The base carries a bench robot and houses the drive of its upright first axis. Datum: that axis and the bench face, x forward.

- Bench: four M10 bolts on a 160 square; 6 mm dowels at x 60, y ±88.
- Floor disc, 192 across: four M4 at radius 84.
- Reducer seated at z 160: body 115, reaching 32.5 down; flange 147; twelve M5 on 132.
- Motor plate under a face at z 108: four M5 at radius 48. These and the disc's screws lie at 22.5, 112.5, 247.5 and 337.5°. The 60 mm square motor hangs 60 behind the axis, down to z 14.
- Turret: eight M6 on a 162 circle, driven from below.
- Rear plates at x −133: M4 at y −53, −3, 9, 53 and z 20, 120.
- Stop pin, 12 mm, at x −118, from z 206.5 down: 2.2 kN sideways from the drive, and bumps of 10 J, below 12 kN, through a urethane sleeve 22 across and 10 high that stands on the ear.
- Earth wires: two M4 from below at radius 78, at 60 and 75°, with bare faces at z 16.

Peak moments at the bench: about 650 N m tilting, 255 turning. Dry hall; 1,200 a year.

The base is a hollow shell with inside lugs, so I cast it in A356 in an iron die round a sand core, and heat treat it to T6 before milling. At 1,200 a year the die pays.

The column is 192 mm across with 5 mm walls, on a 200 mm square foot. Tilting loads the bolts on one side with 650 / 0.16 = 4.1 kN, about 2 kN each. With the arm over a corner, the bolt opposite takes the most: 650 / 0.226 = 2.9 kN.

A 12 mm deck carries the reducer, with its threads tapped right through. Eight 11 mm holes in the deck let the 10 mm heads of the turret's screws pass.

A box blended into the column gives the motor room at the rear and carries the rear plates. Its ceiling rises with its roof, so that the wall stays even.

The stop pin is pressed 22 mm deep into a cast ear 30 mm wide. Lugs grow from the wall for the motor plate and the floor disc, and only their faces are milled.

CAD program (build123d, mm):

```python
"""Base."""

import math
from functools import cache
from typing import NamedTuple
from build123d import *

class Cut(NamedTuple):
    """A machined feature along an axis, from its mouth to its floor.

    kind: face, pocket, teeth (size is an outline), recess, seat (a bored fit), counterbore, drill, ream, tap, tap through,
    or slot (between two points).
    """

    kind: str
    axis: str
    mouth: float
    floor: float
    size: object
    points: tuple = ((0, 0),)


class Reducer(NamedTuple):
    """A hollow strain wave unit: its flange seats on z = 0, its output looks up."""

    frame: int
    flange: float
    thick: float
    circle: float
    screw: int
    body: float
    depth: float
    face: float
    tail: float
    bore: float
    shaft: float
    output: float
    output_circle: float
    hub: float
    hub_circle: float
    hub_screw: int
    dowel: int


class Stage(NamedTuple):
    """A belt stage from the joint's axis to the pinion of a motor at x = centres; mid and plate are heights."""

    pitch: int
    teeth: int
    pinion: int
    width: float
    centres: float
    mid: float
    plate: float
    thick: float


def polar(radius, angle, centre=(0, 0)):
    return centre[0] + radius * math.cos(math.radians(angle)), centre[1] + radius * math.sin(math.radians(angle))


def ring(circle, count, start=0, centre=(0, 0)):
    return [polar(circle / 2, start + 360 * k / count, centre) for k in range(count)]


def corners(u, v, centre=(0, 0)):
    return [(centre[0] + a * u, centre[1] + b * v) for a, b in ((1, -1), (1, 1), (-1, 1), (-1, -1))]


WALL = 5
DRAFT = math.tan(math.radians(1.5))
PRINT = 25  # how far a core reaches out of its opening
LEAD_IN = 0.5
PIN_GRIP = 0.02
PITCHES = {3: 0.5, 4: 0.7, 5: 0.8, 6: 1, 10: 1.5, 12: 1, 16: 1, 20: 1.5}
SIZE_32 = Reducer(32, 147, 11, 132, 5, 115, 32.5, 25, -39.5, 36, 44, 97, 72, 50, 43, 4, 5)
MAIN_STAGE = Stage(3, 60, 50, 15, 60, -43, -52, 6)
MOTOR_WAY = {"J1": 180, "J2": 210, "J3": 120, "J4": -72, "J5": -82, "J6": -78}  # from the axis to the motor
MAIN_LUGS = [polar(48, a) for a in (67.5, 157.5, 202.5, 292.5)]
FOOT, FOOT_TOP, FOOT_CORNER, BOLT_SEAT = 100, 20, 17, 16
FOOT_BOLTS = corners(80, 80)
FOOT_DOWELS = [(60, 88), (60, -88)]
COLUMN, RIM, BASE_TOP = 96, 100, 196.5
J1_SEAT, DECK = 160, 12
BOX_BACK, BOX_HALF, BOX_LOW, BOX_HIGH = -133, 62, 12, 128
BOX_CEILING = [(BOX_BACK + 11, BOX_HIGH - 3), (-55, BOX_HIGH + 12)]  # it rises with the roof, so that the wall stays even
PANEL_MID = (0, 70)
PANEL_SCREWS, BATTERY_PLATE_SCREWS = corners(22, 50, (31, PANEL_MID[1])), corners(25, 50, (-28, PANEL_MID[1]))
STOP_AT, STOP_EAR, STOP_SLEEVE = (-118, 0), 15, (22, 10)  # the J1 stop: its place, half the width of its ear, diameter and height of its buffer
STOP_PIN = (12, 32)  # hardened, pressed into the ear
FLOOR_PLATE = 192
FLOOR_RECESS = 5
FLOOR_SCREWS = [polar(84, a) for a in (22.5, 112.5, 247.5, 337.5)]
BASE_EARTHS, BASE_EARTH_FACE = [polar(78, 75), polar(78, 60)], 16  # bosses for the earth wires
TURRET_CIRCLE = 162


def spot(side, level, point=(0, 0), angle=0):
    """The place on a face that looks toward side ("+Z", "-Y", ...): z out of the face, x turned by angle."""
    k = "XYZ".index(side[1])
    lift = lambda pair, third: (*pair[:k], third, *pair[k:])
    return Plane(lift(point, level), lift(polar(1, angle), 0), lift((0, 0), int(side[0] + "1"))).location


def lay(shape, axis, level):
    """An outline laid square to an axis; its coordinates are the other two, in their order."""
    return {"X": Plane.YZ.offset(level), "Y": Plane.XZ.offset(-level), "Z": Plane.XY.offset(level)}[axis] * shape


def hull(circles, inset=0):
    """The outline round circles (u, v, radius), listed anticlockwise."""
    circles = [(u, v, r - inset) for u, v, r in circles]
    if len(circles) == 1:
        return Face(Wire.make_circle(circles[0][2], Plane((*circles[0][:2], 0))))
    pairs = list(zip(circles, circles[1:] + circles[:1]))
    ways = [math.degrees(math.atan2(b[1] - a[1], b[0] - a[0]) - math.acos((a[2] - b[2]) / math.dist(a[:2], b[:2]))) for a, b in pairs]
    edges = []
    for (a, b), before, way in zip(pairs, ways[-1:] + ways, ways):
        edges.append(Edge.make_three_point_arc(*(polar(a[2], before + (way - before) % 360 * f, a) for f in (0, 0.5, 1))))
        edges.append(Edge.make_line(polar(a[2], way, a), polar(b[2], way, b)))
    return Face(Wire(edges))


def oblong(u0, u1, v0, v1, r):
    """The corner circles of a rounded rectangle."""
    return [(u1 - r, v0 + r, r), (u1 - r, v1 - r, r), (u0 + r, v1 - r, r), (u0 + r, v0 + r, r)]


def outline(points):
    """A polygon; a third number rounds that corner."""
    face = Face(Wire.make_polygon([p[:2] for p in points]))
    for u, v, *radius in points:
        if radius:
            face = face.fillet_2d(radius[0], [face.vertices().sort_by_distance((u, v, 0))[0]])
    return face


def prism(face, axis, start, end):
    return Solid.extrude(lay(face, axis, start), spot("+" + axis, end - start).position)


def rod(d, axis, start, end, point=(0, 0), taper=0):
    """A cylinder along an axis; with taper it widens toward its end."""
    plane, length = Plane(spot(("+" if end > start else "-") + axis, start, point)), abs(end - start)
    return Solid.make_cone(d / 2, d / 2 + taper * length, length, plane) if taper else Solid.make_cylinder(d / 2, length, plane)


def profile(points):
    """The half section of a round piece, from (diameter, z) corners."""
    return Plane.XZ * outline([(d / 2, *rest) for d, *rest in points])


def stack(circles, axis, levels):
    """A solid through one outline, drawn in by an inset at each (level, inset)."""
    return Solid.make_loft([lay(hull(circles, inset), axis, level).outer_wire() for level, inset in levels], ruled=True)


def drafted(circles, right, left):
    """A block across y, with draft to both sides of the parting at y = 0."""
    return stack(circles, "Y", [(y, abs(y) * DRAFT) for y in (right, 0, left)])


def machine(cuts):
    """Takes the machined features off the piece that is being built."""
    for kind, axis, mouth, floor, size, points in cuts:
        down = math.copysign(1, floor - mouth)
        if kind in ("face", "pocket", "teeth"):
            add(prism(size, axis, mouth, floor), mode=Mode.SUBTRACT)
            continue
        if kind == "slot":
            add(prism(hull([(*p, size / 2) for p in points]), axis, mouth, floor), mode=Mode.SUBTRACT)
            continue
        past = 2 * PITCHES[size] * down if kind == "tap through" else 0
        add([rod(size, axis, mouth, floor + past, p) for p in points], mode=Mode.SUBTRACT)
        if kind == "seat":
            add([rod(size, axis, mouth + LEAD_IN * down, mouth, p, 1) for p in points], mode=Mode.SUBTRACT)
        if kind == "ream":
            add([rod(round(size - 0.2, 1), axis, floor, floor + 0.5 * down, p) for p in points], mode=Mode.SUBTRACT)
        if kind == "tap":  # the drill goes two pitches deeper than the thread
            add([rod(size - PITCHES[size], axis, floor, floor + 2 * PITCHES[size] * down, p) for p in points], mode=Mode.SUBTRACT)


def reducer_seat(r, axis, seat, deep, centre=(0, 0), start=0, through=False):
    """The bore and the twelve threads that take a hollow reducer."""
    return [
        Cut("seat", axis, seat, seat - deep, r.body, [centre]),
        Cut("tap through" if through else "tap", axis, seat, seat - (deep if through else 2 * r.screw + 2), r.screw, ring(r.circle, 12, start, centre)),
    ]


def earth_seats(axis, cast, face, points):
    """A bare spot face and a thread for each earth wire."""
    return [Cut("recess", axis, cast, face, 13, points), Cut("tap", axis, face, face + math.copysign(7.5, face - cast), 4, points)]


def turned(points, angle, centre=(0, 0)):
    return [polar(math.hypot(*p), angle + math.degrees(math.atan2(p[1], p[0])), centre) for p in points]


def spoke(point, centre, reach, r):
    """A lug from a screw outward, away from a centre."""
    return [(*point, r), (*polar(reach, math.degrees(math.atan2(point[1] - centre[1], point[0] - centre[0])), centre), r)]


@cache
def base_body():
    edge, bow = FOOT - FOOT_CORNER, 2
    plan = [(edge - bow, -edge, FOOT_CORNER), (FOOT - 50, 0, 50), (edge - bow, edge, FOOT_CORNER)]
    with BuildPart() as foot:
        add(prism(hull(plan + [(-u, -v, r) for u, v, r in plan]), "Z", 0, FOOT_TOP + 1))
        roof = [(-110, 0), (110, 0), (110, FOOT_TOP - 2.2), (0, FOOT_TOP, 400), (-110, FOOT_TOP - 2.2)]
        add(prism(outline(roof), "X", -110, 110), mode=Mode.INTERSECT)
        fillet([e for e in foot.edges() if e.bounding_box().min.Z > 10 and e.length < 190], 2.5)
    with BuildPart() as box:
        add(drafted([(-60, BOX_LOW + 4, 4), (-60, BOX_HIGH + 14, 4), (BOX_BACK - 10, BOX_HIGH - 5, 4), (BOX_BACK - 10, BOX_LOW + 4, 4)], -BOX_HALF, BOX_HALF))
        split(bisect_by=Plane.YZ.offset(BOX_BACK))
        split(bisect_by=Plane.YZ.offset(-64), keep=Keep.BOTTOM)
        fillet([e for e in box.edges() if abs(e.center().Y) > BOX_HALF - 1 and e.bounding_box().size.X > 50], 6)
    ear = drafted([(-90, 156, 3), (-90, 205, 3), (STOP_AT[0] - 9, 205, 3), (STOP_AT[0] - 9, 174, 3)], -STOP_EAR, STOP_EAR)
    with BuildPart() as body:
        revolve(profile([(0, 2), (2 * COLUMN, 2), (2 * COLUMN, 168, 40), (2 * RIM, 188, 8), (2 * RIM, 215), (0, 215)]), Axis.Z)
        for boss, radius in ((box.part, 5), (ear, 4)):
            column = body.part
            add(boss)
            fillet(new_edges(column, boss, combined=body.part), radius)
        add(foot.part)
        revolve(profile([(0, 10), (2 * COLUMN + 5, 10), (2 * COLUMN + 5, FOOT_TOP - 2.5), (2 * COLUMN, FOOT_TOP + 1, 8), (2 * COLUMN, 30), (0, 30)]), Axis.Z)
        split(bisect_by=Plane.XY.offset(BASE_TOP), keep=Keep.BOTTOM)
    return body.part


@cache
def base_room():
    inside, bore, under, lug = 2 * (COLUMN - WALL), SIZE_32.body - 5, J1_SEAT - DECK, J1_SEAT + MAIN_STAGE.plate
    with BuildPart() as room:
        revolve(profile([(0, -PRINT), (176, -PRINT), (176, 14), (inside, 22), (inside, under, 4), (bore, under), (bore, J1_SEAT + 2),
                         (inside, J1_SEAT + 2, 3), (inside, 172), (inside + 4, 188), (inside + 4, BASE_TOP + PRINT), (0, BASE_TOP + PRINT)]), Axis.Z)
        add(prism(hull(oblong(-93, -60, -34, 34, 8)), "Z", -PRINT, BOX_HIGH + 1))  # way in for the motor
        add(Solid.make_loft([lay(hull(oblong(WALL - BOX_HALF, BOX_HALF - WALL, BOX_LOW + 7, z, 6)), "X", x).outer_wire() for x, z in BOX_CEILING]))
        add(prism(hull(oblong(-50, 50, 25, 115, 6)), "X", BOX_BACK - PRINT, BOX_BACK + 12))
        for point in turned(MAIN_LUGS, MOTOR_WAY["J1"]):
            add(prism(hull(spoke(point, (0, 0), COLUMN, 7)), "Z", lug - 2, lug + 17), mode=Mode.SUBTRACT)
        for point in BASE_EARTHS:
            add(prism(hull(spoke(point, (0, 0), COLUMN, 6)), "Z", BASE_EARTH_FACE - 1.5, BASE_EARTH_FACE + 12), mode=Mode.SUBTRACT)
        for point in FLOOR_SCREWS:
            add(prism(hull(spoke(point, (0, 0), COLUMN, 6)), "Z", FLOOR_RECESS - 2, 18), mode=Mode.SUBTRACT)
    return room.part


def base_cuts():
    lug = J1_SEAT + MAIN_STAGE.plate
    lugs = turned(MAIN_LUGS, MOTOR_WAY["J1"])
    return [
        Cut("recess", "Z", 0, FLOOR_RECESS, FLOOR_PLATE + 1),
        Cut("recess", "Z", lug - 3, lug, 26, lugs),
        Cut("tap", "Z", FLOOR_RECESS, FLOOR_RECESS + 8, 4, FLOOR_SCREWS),
        Cut("drill", "Z", 0, FOOT_TOP, 12, FOOT_BOLTS),
        Cut("ream", "Z", 0, FOOT_TOP, 6, FOOT_DOWELS),
        *earth_seats("Z", BASE_EARTH_FACE - 2, BASE_EARTH_FACE, BASE_EARTHS),
        Cut("recess", "Z", J1_SEAT + 3, J1_SEAT, SIZE_32.flange + 2),
        *reducer_seat(SIZE_32, "Z", J1_SEAT, DECK, through=True),
        Cut("drill", "Z", J1_SEAT + 3, J1_SEAT - DECK - 1, 11, ring(TURRET_CIRCLE, 8)),  # the turret's screws pass here
        Cut("counterbore", "Z", FOOT_TOP + 1, BOLT_SEAT, 23, FOOT_BOLTS),
        Cut("ream", "Z", BASE_TOP, BASE_TOP + STOP_SLEEVE[1] - STOP_PIN[1], STOP_PIN[0] - PIN_GRIP, [STOP_AT]),
        Cut("tap", "X", BOX_BACK, BOX_BACK + 7, 4, PANEL_SCREWS + BATTERY_PLATE_SCREWS),
        Cut("tap", "Z", lug, lug + 11, 5, lugs),
    ]


with BuildPart() as base:
    add(base_body())
    add(base_room(), mode=Mode.SUBTRACT)
    machine(base_cuts())

result = base.part
```
